One half of the handle of a car charging connector, 30,000 a year. Zero is the connector's front rim: x rearward, y toward the handle's back, z away from the parting plane.

- Nose: flange ends at x = 40, then a neck 51.8 mm across with a 4 mm key at -y. From x = 46.5 a skirt is 55.8 across.
- Other half: meets at z = 0, with a lip 1.5 high and 1.1 thick, 1.3 under the skin. Its 2.9 mm screws reach z = 9 at (72, 13), (169, -19), (72, -14), (139, -25), (189, -29). At the last three its bosses rise to z = 1.5; at the first two a back cover's lugs, 3 thick, lie across the plane.
- The cover closes the back above y = 20.5 to x = 86, then along the grip to (180, -18).
- A 4 mm tether leaves at (67, -30).
- A 10 mm cable leaves through a boot, neck 16.2, at (195, -45), pointing 40° down.

One hand pushes with up to 100 N; the cord may pull 100 N. Rain gets in and must get out.

A pull on the cord tries to draw the handle off the nose, and if both halves share it evenly, this one takes 50 N of the 100. A rib bored to 52.2 mm closes round the neck, and the 55.8 mm skirt bears on it with 1.8 mm of overlap. Gussets brace the rib toward the front, and a slot in it holds the key against turning.

I mould the shell in flame-retardant polycarbonate, tough enough for a handle that gets dropped, with a 2.5 mm wall. Everything inside points toward the parting, so it draws straight.

Four cross ribs, bored 15 mm for the cable, end at the parting, where ribs of the other half can meet them and carry a squeeze across. All five bosses stop at z = 1.5, which leaves room for the cover's lugs and the other half's bosses.

A rebate takes the lip, so the seam sheds water. Two 5 mm drains, half of each in each shell, let out what still enters: one at the tail, one in the barrel's floor at (56, -30). With the connector in the car, that floor lies about 18 mm below the mouth of the grip, so a drain at the tail alone would let the barrel fill that deep. Surface tension can hold some 15 mm of water over a 2 mm hole; over 5 mm it holds some 6 mm, and the wall's 2.5 mm and the drop that hangs below take up most of that. Each cross rib would dam the grip by another 4 to 5 mm, so it has a round notch where it meets the belly wall at the parting, 3 mm in from the wall and 2.5 mm up from the parting. I ask the other half's designer for the same drains and notches, with the lip cut away over 6 mm at each drain. Three swells, 3.5 mm high at 24 mm pitch, keep fingers from sliding.

The part in FreeCAD (millimetres):

```python
"""Upper shell."""

import FreeCAD as App
import Part
from FreeCAD import Vector
from math import comb, cos, pi, radians, sin, tan

LANYARD_D = 4
PILOT = 2.3
WELL_R = 25.9
NOSE_END = 40
RETAINER_Z = 48
CUP_END = 62
KEY_W = 4
SKIRT_Z = RETAINER_Z - 1.5
SHELL, LAP, LAP_H, LAP_END = 2.5, 1.2, 1.5, 78  # the seams are lapped, LAP under the skin
GRIP_RIBS, RIB_BORE, RIB_BORE_UP, DRAIN_AT, DRAIN_D = (22, 47, 72, 95), 15, -3, (111, -14), 5
BARREL_DRAIN = (56, -30)
RIB_NOTCHES = (-15.3, -15.4, -15.1, -13.9)  # their centres below the spine; as wide as the drains, 3 in from the belly wall
FRONT = NOSE_END + 0.1
BARREL_ROWS = [(FRONT, 0, 27, 31.5, 31), (66, 0, 27, 31.5, 31), (84, 0, 27.5, 32, 31), (90, 1, 27, 30, 25),
               (91, 6, 14, 13, 11)]  # control rows: x, middle, back, belly, half width
GRIP_END = 120
GRIP_ROWS = [(-12, 17, 19, 16), (14, 22, 18, 17.5), (41, 20, 18, 17), (67, 19, 19, 17), (94, 17.5, 19, 17),
             (GRIP_END, 13.5, 13.5, 13.5)]  # control rows: along the spine, back, belly, half width
SPINE_AT, SPINE_FALL, SPINE_R = (88, 6), 11, 240
FINGER_START, FINGER_PITCH, FINGER_RISE, FINGERS = 24, 24, 3.5, 3
COVER_EDGE, COVER_END = 20.5, 100
COVER_LEAN = 15
LUG_HALF = 1.5
GUSSETS = (-18, -9, 0, 9, 16.5)
LANYARD_X = 67
TAIL_NECK = 16
RIB_DRAFT = 0.55
YZ = App.Placement(Vector(0, 0, 0), App.Rotation(Vector(1, 1, 1), 120))  # x to y, y to z


def at(x, y=0, turn=0):
    """A place on the parting, turned about z."""
    return App.Placement(Vector(x, y, 0), App.Rotation(Vector(0, 0, 1), turn))


def tilt(axis, angle):
    return App.Placement(Vector(0, 0, 0), App.Rotation(axis, angle))


def pegs(points, z0, z1, d0, d1):
    """Round bosses or holes along z, d0 across at z0 and d1 at z1."""
    return [Part.makeCone(d0 / 2, d1 / 2, z1 - z0, p + Vector(0, 0, z0)) for p in points]


def pilots(points, mouth, end, d):
    """Cored holes, d across at mid depth, drafted from their mouth."""
    flare = (end - mouth) * tan(radians(0.6))
    return pegs(points, mouth, end, d + flare, d - flare)


def bar(place, d, length):
    """A cylinder along the x of this place, centred on it."""
    cylinder = Part.makeCylinder(d / 2, length, Vector(0, 0, -length / 2))
    return cylinder.transformed((place * tilt(Vector(0, 1, 0), 90)).toMatrix())


def rib(place, length, width, height):
    """A rib from the parting up to this height, full size at its top and drafted toward the parting."""
    x, y, draft = length / 2, width / 2, height * tan(radians(RIB_DRAFT))
    wedge = Part.makeWedge(draft - x, 0, draft - y, -y, -x, x - draft, height, y - draft, y, x)
    return wedge.transformed((place * tilt(Vector(1, 0, 0), 90)).toMatrix())


def spine(s, up=0):
    """The place s along the grip: x along it, y toward its back."""
    a, b = radians(SPINE_FALL), radians(SPINE_FALL) + s / SPINE_R
    x = SPINE_AT[0] + SPINE_R * (sin(b) - sin(a))
    y = SPINE_AT[1] + SPINE_R * (cos(b) - cos(a))
    return at(x, y, -b * 180 / pi) * at(0, up)


def clamped_spline(points, start, end):
    """A cubic through the points at parameters 0, 1, 2 and so on, with these end derivatives."""
    last = len(points) - 1
    poles = [points[0], points[0] + start / 3, *points[1:-1], points[-1] - end / 3, points[-1]]
    for _ in range(50):  # settles the inner poles
        for k in range(1, last):
            before = 1 / 4 if k == 1 else 1 / 6
            after = 1 / 4 if k == last - 1 else 1 / 6
            poles[k + 1] = (points[k] - poles[k] * before - poles[k + 2] * after) / (1 - before - after)
    curve = Part.BSplineCurve()
    curve.buildFromPolesMultsKnots(poles, [4] + [1] * (last - 1) + [4], [float(k) for k in range(last + 1)], False, 3)
    return curve.toShape()


def arch(back, belly, half, full):
    """Half a section, leaning in from the parting for draft; full = 2 is an ellipse at the back."""
    points = []
    for k in range(13):
        a, (high, n) = pi * k / 12, (back, full) if k < 6 else (belly, 2)
        r = (abs(cos(a) / high) ** n + abs(sin(a) / half) ** n) ** (-1 / n)
        points.append(Vector(r * cos(a) * (1 - 0.025 * r * sin(a) / high), r * sin(a) - 0.4, 0))
    ends = [Vector(-0.025, 1, 0) * (back * pi / 12), Vector(-0.025, -1, 0) * (belly * pi / 12)]
    return Part.Wire([clamped_spline(points, *ends), Part.LineSegment(points[-1], points[0]).toShape()])


def blend(rows, count):
    """Rows at even steps on the Bezier curve of these control rows."""
    n = len(rows) - 1
    return [[sum(comb(n, i) * t ** i * (1 - t) ** (n - i) * v for i, v in enumerate(column)) for column in zip(*rows)]
            for t in (k / (count - 1) for k in range(count))]


def handle_form(inset):
    """Barrel and grip on the +z side of the parting, this far inside their skin."""
    barrel = [(x - inset * fore, middle, *(v - inset * side for v in sizes))
              for (x, middle, *sizes), fore, side in zip(BARREL_ROWS, (0.4, 0, 0.3, 1, 1), (1, 1, 1, 1, 0.6))]
    grip = [(s - inset * k / 5, *(v - inset for v in sizes)) for k, (s, *sizes) in enumerate(GRIP_ROWS)]
    barrel_sections = []
    for x, middle, *sizes in blend(barrel, 18):
        barrel_sections.append(arch(*sizes, 3.2).transformed((at(x, middle) * YZ).toMatrix()))
    grip_sections = []
    for s, back, belly, half in blend(grip, 34):
        fingers = min(max((s - FINGER_START) / FINGER_PITCH, 0), FINGERS)
        place = spine(s) * tilt(Vector(0, 1, 0), -s / GRIP_END) * YZ
        section = arch(back, belly + FINGER_RISE * sin(pi * fingers) ** 2, half, 2.4)
        grip_sections.append(section.transformed(place.toMatrix()))
    form = Part.makeLoft(barrel_sections, True).fuse(Part.makeLoft(grip_sections, True))
    return form.common(Part.makeBox(220, 200, 60, Vector(20, -100, 0)))


def cover_field(gap=0):
    """All that lies on the cover's side of its seam."""
    seam = [Vector(30, COVER_EDGE + gap, 0), Vector(86, COVER_EDGE + gap, 0)]
    points = [spine(s - gap / 2, up + gap).Base for s, up in ((6, 13), (36, 13), (64, 13), (COVER_END - 8, 12.5))]
    edge = Part.BSplineCurve()
    edge.interpolate(points)
    rest = Part.makePolygon([points[-1], spine(COVER_END + 8 - gap / 2, 22 + gap).Base,
                             Vector(240, 120, 0), Vector(30, 120, 0), *seam, points[0]])
    face = Part.Face(Part.Wire([edge.toShape(), *rest.Edges]))
    return face.translated(Vector(0, 0, -60)).extrude(Vector(0, 0, 120))


HANDLE_SCREWS = [Vector(72, 13, 0), spine(84, 6).Base, Vector(72, -14, 0), spine(60, -14).Base, spine(106, 8.5).Base]
OPENINGS = [(spine(GRIP_END), TAIL_NECK), (at(LANYARD_X, -30, 90), LANYARD_D),
            (spine(*DRAIN_AT) * at(0, 0, 90), DRAIN_D), (at(*BARREL_DRAIN, 90), DRAIN_D)]


def handle_openings():
    return [bar(place, d, 8) for place, d in OPENINGS]


def seam_band(outer, inner, high, play):
    """A band on the parting between these depths under the skin, clear of the front and the cover."""
    band, core = [min(handle_form(depth).Faces, key=lambda f: f.CenterOfMass.z).extrude(Vector(0, 0, high))
                  for depth in (outer, inner)]
    front = FRONT + 4 - play
    return band.cut(core).cut([Part.makeBox(2 * front, 100, high + 2, Vector(-front, -50, -1)), cover_field(play - 3)])


def seam_rebate():
    """The upper shell's room for the lower one's lip."""
    return seam_band(LAP, SHELL + 0.4, LAP_H + 0.1, 0.2)


def cover_lap():
    """The inner half of the shells' wall, which reaches under the cover's edge."""
    end = spine(LAP_END, 13).Base
    beyond = Part.makeBox(150, 300, 80, Vector(0, -150, -10))
    beyond = beyond.transformed(at(end.x, end.y, -COVER_LEAN).toMatrix())
    return handle_form(LAP + 0.1).cut(cover_field(LAP_H)).cut(beyond)


def shell(fittings):
    """A half shell on the +z side, with the gusseted rib that holds the nose, cross ribs that meet the other's, and these bosses."""
    skirt = rib(at(SKIRT_Z - 1.35), 2.6, 80, 34)
    gussets = [rib(at((NOSE_END + SKIRT_Z) / 2 - 0.2, y), 5.5, 1.8, 34) for y in GUSSETS]
    nose_rib = skirt.multiFuse(gussets).removeSplitter()
    nose_rib = nose_rib.cut([
        bar(at(CUP_END / 2), 2 * (WELL_R + 0.2), CUP_END),
        Part.makeBox(CUP_END, 80, KEY_W + 0.1, Vector(0, -40, -(KEY_W + 0.1) / 2)),
        Part.makeBox(CUP_END, 30, 38, Vector(0, 15, -19)),
    ])
    cross_ribs = [rib(spine(s, -8), 1.8, 40, 20).cut([bar(spine(s, RIB_BORE_UP), RIB_BORE, 4), bar(spine(s, notch), DRAIN_D, 4)])
                  for s, notch in zip(GRIP_RIBS, RIB_NOTCHES)]
    inside = nose_rib.multiFuse(cross_ribs + fittings)

    half = handle_form(0).cut(handle_form(SHELL).cut(inside))
    half = half.cut(cover_field().cut(cover_lap()))
    return half.cut(handle_openings())


bosses = pegs(HANDLE_SCREWS, LUG_HALF, 32, 6, 6.8)
upper = shell(bosses).cut(seam_rebate())
for point, depth in zip(HANDLE_SCREWS, (24, 12.5, 22, 10, 9.6)):
    upper = upper.cut(pilots([point], LUG_HALF, depth, PILOT - 0.1))

result = upper
Part.show(result)
```
